Refrigerant at up to 4.15 MPa must cross the cooling coil of a room air conditioner and come back, giving good heat contact on the way. The coil is a stack of aluminium fins 615 mm long between two 1 mm steel end plates. All have holes of 7.22 mm at 21 mm centres. At one end both mouths stand 10 mm outside the plate, and each takes a copper spigot of 7.0 mm, 6 mm deep, to be brazed. At the other end there is room for 18 mm beyond the plate. The coil sweats in use. Each has ten of these parts, so 2,000,000 are needed a year.

One U-shaped tube crosses the stack twice and needs brazing at one end only. I use copper tube, 7 mm across with a 0.4 mm wall, which bends, expands and brazes well. The 21 mm pitch gives a bend radius of 10.5 mm, or 1.5 diameters, and the bend reaches 16 mm past the plate.

The 7 mm tube slides through the 7.22 mm holes with ease. A bullet of 6.54 mm pushed down each leg then expands it to 7.3 mm, to press it into the fins' collars for heat contact. A leg of 7.2 mm in a collar of 7.22 mm would be 0.02 mm loose; at 7.3 mm the legs stretch the collars by 0.08 mm and stay tight.

The same stroke bells each mouth to a 7.1 mm bore, which leaves 0.05 mm all round the spigot for the braze. The lip flares to 8.1 mm to hold the filler.

The bell is the weakest place, with a wall of 0.35 mm: 4.15 x 3.55 / 0.35 = 42 MPa. The expanded legs see 36 MPa, as their wall is 0.38 mm.

CAD program (OpenSCAD, mm):

```openscad
// Hairpin. With its legs expanded into the fins, which thins their wall; each mouth is belled to seat a spigot, and flared to hold the filler.

$fn = 96;
eps = 0.01;

TUBE_D = 7;
TUBE_WALL = 0.4;
EXPANDED = 7.3;  // stretches the fins' collars, which are 7.22
TUBE_PITCH = 21;
TUBE_OUT = 10;
SOCKET = 6;
FIN_PITCH = 1.5;
FINS = 10;
PACKS = 41;
COIL_L = -351;
END_T = 1;
COIL_R = COIL_L + PACKS * FINS * FIN_PITCH;

HAIRPIN_LEG = COIL_R - COIL_L + 2 * END_T + TUBE_OUT + 2;

// An outline in (r, z), revolved about z.
module turned(outline) {
    rotate_extrude() polygon(outline);
}

// Both mouths lie at z = 0, one at the origin and one a pitch along x.
module u_bend(d, wall) {
    translate([TUBE_PITCH / 2, 0, 0])
        rotate([90, 0, 0])
            rotate_extrude(angle = 180)
                translate([TUBE_PITCH / 2, 0])
                    difference() {
                        circle(d = d);
                        circle(r = d / 2 - wall);
                    }
}

r = EXPANDED / 2;
end = HAIRPIN_LEG - 1;
bell = TUBE_D / 2 + 0.05;
bore = sqrt(r * r - TUBE_WALL * (TUBE_D - TUBE_WALL));
wall = TUBE_WALL - 0.05;
mouth = [[bore, SOCKET + 1], [bell, SOCKET - 0.1], [bell, 1.2], [bell + 0.5, 0]];
leg = concat(
    mouth,
    [for (i = [len(mouth) - 1 : -1 : 1]) mouth[i] + [wall, 0]],
    [
        [r, SOCKET + 1],
        [r, end - 2],
        [TUBE_D / 2, end],
        [TUBE_D / 2, HAIRPIN_LEG + eps],
        [TUBE_D / 2 - TUBE_WALL, HAIRPIN_LEG + eps],
        [TUBE_D / 2 - TUBE_WALL, end],
        [bore, end - 2]
    ]
);

module hairpin() {
    union() {
        translate([0, 0, HAIRPIN_LEG]) u_bend(TUBE_D, TUBE_WALL);
        for (x = [0, TUBE_PITCH])
            translate([x, 0, 0]) turned(leg);
    }
}

hairpin();
```
